The drum is the fixed base of a small robot arm. It carries the turning platform and houses the servo that turns it. Heights are from the deck, radii from the turning axis.

- Deck: three M3 holes on radius 43.3, one at the rear.
- Servo: shaft up on the axis, 6.1 from the end of the case where the lead comes out; ears' underside at 18.6; case 22.8 x 12.2, reaching 15.9 below the ears; ear holes 27.8 apart. Its lead leaves towards the right rear.
- A PTFE washer, 60 x 65.5 x 0.8, lies at 30.6 under the platform. The platform has a groove from radius 32.75 to 35.25, at least 1.6 deep.
- Two keepers, front and back, are screwed under the platform from below. Each spans 36 degrees from radius 23.5 to 32. Their tops slope at 45 degrees, from height 29.8 at radius 29.4 to 27.2 at radius 32.

The arm weighs 1.7 N and tips with 0.13 N m. 500 a year, indoors.

Tipping decides this part. The weight resists with only 1.7 N × 31 mm = 0.053 N m, so a keeper must pull up on the drum with about (0.13 − 0.053) / 0.062 = 1.2 N.

I give the wall a ledge from radius 30 to 33. The washer lies on top, and the keepers run 0.4 below its 45-degree underside. That slope also prints without support. Above it a rim, 2 thick and 2.4 high, runs in the platform's groove with 0.25 play and takes side load.

Printing in PLA suits 500 a year and allows the undercut. The drum stands on its flange, so the ledge prints as a top face. Two 54-degree windows in the 1.2 floor let the keepers in.

The servo slides sideways into a cradle that is open on one side, with a passage for its lead, and the wall has a 6 x 8 slot at the right rear. Three lobes on the 4 mm flange carry the screws, with seats sunk 2 for their heads.

The model, in OpenSCAD:

```openscad
// Drum.

$fn = 144;
eps = 0.01;

DECK_T = 3;
DECK_Z = 42;  // the deck's underside, above the floor
DECK_TOP = DECK_Z + DECK_T;
M3_HOLE = 3.4;
PILOT = 1.6;  // for tapping screws 2.0
LEAD_IN = 0.4;
SERVO_L = 22.8;
SERVO_W = 12.2;
SERVO_AXIS = 6.1;
SERVO_MID = SERVO_AXIS - SERVO_L / 2;
EAR_SPAN = 32.3;
EAR_PITCH = 27.8;
EAR_HOLES = [for (way = [1, -1]) [SERVO_MID + way * EAR_PITCH / 2, 0]];
SERVO_WINDOW = [SERVO_L + 0.5, SERVO_W + 0.5];
HORN_TOP = 15;
HORN_T = 1.5;
DRUM_R = 35;
DRUM_WALL = 2;
DRUM_H = 30.6;
DRUM_FLOOR = 1.2;
FLANGE_T = 4;
FLANGE_R = 40.5;
FLANGE_COVE = 5;
FLANGE_ROUND = 1;
LOBE_R = 19;
LOBE_AT = 33;
LOBE_BLEND = 25;
FLANGE_SCREW_R = 43.3;
FLANGE_SCREW_SEAT = 2;
FLANGE_ANGLES = [0, 120, 240];
LEAD_ANGLE = 45;  // the servo's lead leaves to the right rear; x points to the rear, y to the right
LEAD_SLOT = [6, 8];
LEAD_WAY = [2.5, 5];
CRADLE_WALL = 2;
THRUST_ID = 60;
THRUST_T = 0.8;
LEDGE_R = THRUST_ID / 2;
LEDGE_LAND = 1;
RIM_H = 2.4;
KEEPERS = [0, 180];
FLOOR_WINDOW_R = 22;  // the keepers go in from below
FLOOR_WINDOW_ARC = 54;
HORN_FLOAT = 0.7;  // of the arms of the servo's horn over the platform's underside
PLATFORM_Z = DECK_TOP + DRUM_H + THRUST_T;
J1_EARS = PLATFORM_Z + HORN_FLOAT + HORN_T - HORN_TOP;

bore = DRUM_R - DRUM_WALL;
corbel = DRUM_H - LEDGE_LAND;
rim = DRUM_H + RIM_H;
ears = J1_EARS - DECK_TOP;

module rounded_rectangle(size, r) {
    offset(r = r) square([size[0] - 2 * r, size[1] - 2 * r], center = true);
}

// A disc of the flange, its top edge rounded.
module disc(r) {
    rotate_extrude()
        polygon(concat(
            [[0, 0], [r, 0]],
            [for (a = [0:15:90]) [r - FLANGE_ROUND + FLANGE_ROUND * cos(a), FLANGE_T - FLANGE_ROUND + FLANGE_ROUND * sin(a)]],
            [[0, FLANGE_T]]
        ));
}

// The hollow blend between the flange's circle and a lobe on +x.
module blend() {
    reach = FLANGE_R + LOBE_BLEND;
    angle = acos((pow(reach, 2) + pow(LOBE_AT, 2) - pow(LOBE_R + LOBE_BLEND, 2)) / (2 * reach * LOBE_AT));
    centre = reach * [cos(angle), sin(angle)];
    difference() {
        linear_extrude(FLANGE_T) polygon([[0, 0], [LOBE_AT, 0], centre]);
        translate(centre)
            rotate_extrude()
                polygon(concat(
                    [[0, -eps], [LOBE_BLEND, -eps]],
                    [for (a = [0:15:90]) [LOBE_BLEND + FLANGE_ROUND - FLANGE_ROUND * cos(a), FLANGE_T - FLANGE_ROUND + FLANGE_ROUND * sin(a)]],
                    [[LOBE_BLEND + FLANGE_ROUND, FLANGE_T + eps], [0, FLANGE_T + eps]]
                ));
    }
}

module flange() {
    disc(FLANGE_R);
    for (angle = FLANGE_ANGLES)
        rotate(angle) {
            translate([LOBE_AT, 0, 0]) disc(LOBE_R);
            blend();
            mirror([0, 1, 0]) blend();
        }
}

// The drum's outside, with the cove over the flange.
module wall() {
    cove = FLANGE_COVE - 0.5;
    rotate_extrude()
        polygon(concat(
            [[0, 0], [DRUM_R + cove, 0]],
            [for (a = [270:-7.5:180]) [DRUM_R + cove + cove * cos(a), FLANGE_T + cove + cove * sin(a)]],
            [[DRUM_R, rim - LEAD_IN], [DRUM_R - LEAD_IN, rim], [0, rim]]
        ));
}

// The drum's inside: the ledge on its corbel, and the rim.
module inside() {
    rotate_extrude()
        polygon([
            [0, DRUM_FLOOR], [bore, DRUM_FLOOR],
            [bore, corbel - bore + LEDGE_R], [LEDGE_R, corbel], [LEDGE_R, DRUM_H], [bore, DRUM_H],
            [bore, rim - LEAD_IN], [bore + LEAD_IN + eps, rim + eps], [0, rim + eps]
        ]);
}

// windows in the floor
module floor_windows() {
    for (angle = KEEPERS)
        rotate(angle - FLOOR_WINDOW_ARC / 2)
            rotate_extrude(angle = FLOOR_WINDOW_ARC)
                translate([FLOOR_WINDOW_R, -eps])
                    square([bore - FLOOR_WINDOW_R, DRUM_FLOOR + 2 * eps]);
}

// a cradle under the servo's ears; the servo slides in from its open side
module cradle() {
    linear_extrude(ears)
        difference() {
            translate([SERVO_MID, -CRADLE_WALL / 2])
                rounded_rectangle([EAR_SPAN + 4, SERVO_WINDOW[1] + CRADLE_WALL], 1.5);
            translate([SERVO_MID - SERVO_WINDOW[0] / 2, -SERVO_WINDOW[1] / 2])
                square([SERVO_WINDOW[0], SERVO_WINDOW[1] + eps]);
        }
}

// way for the lead, open to the same side
module lead_way() {
    back = LEAD_WAY[0];
    high = LEAD_WAY[1];
    translate([0, 0, DRUM_FLOOR])
        rotate([90, 0, 90])
            linear_extrude(DRUM_R / 2)
                polygon([[-back, 0], [SERVO_W, 0], [SERVO_W, high + back + SERVO_W], [-back, high]]);
}

module lead_slot() {
    translate([DRUM_R - 5, 0, FLANGE_T + 1 + LEAD_SLOT[1] / 2])
        rotate([90, 0, 90])
            linear_extrude(10) rounded_rectangle(LEAD_SLOT, 1.5);
}

module flange_screw() {
    translate([0, 0, -eps]) cylinder(d = M3_HOLE, h = FLANGE_T + 1);
    translate([0, 0, FLANGE_SCREW_SEAT]) cylinder(r = 3.05, h = FLANGE_T + 1 - FLANGE_SCREW_SEAT);
}

difference() {
    union() {
        difference() {
            union() {
                flange();
                wall();
            }
            inside();
            floor_windows();
        }
        rotate(LEAD_ANGLE) cradle();
    }
    rotate(LEAD_ANGLE) {
        for (at = EAR_HOLES)
            translate([at[0], at[1], ears - 6]) cylinder(d = PILOT, h = 6 + eps);
        lead_way();
        lead_slot();
    }
    for (angle = FLANGE_ANGLES)
        rotate(angle) translate([FLANGE_SCREW_R, 0, 0]) flange_screw();
}
```
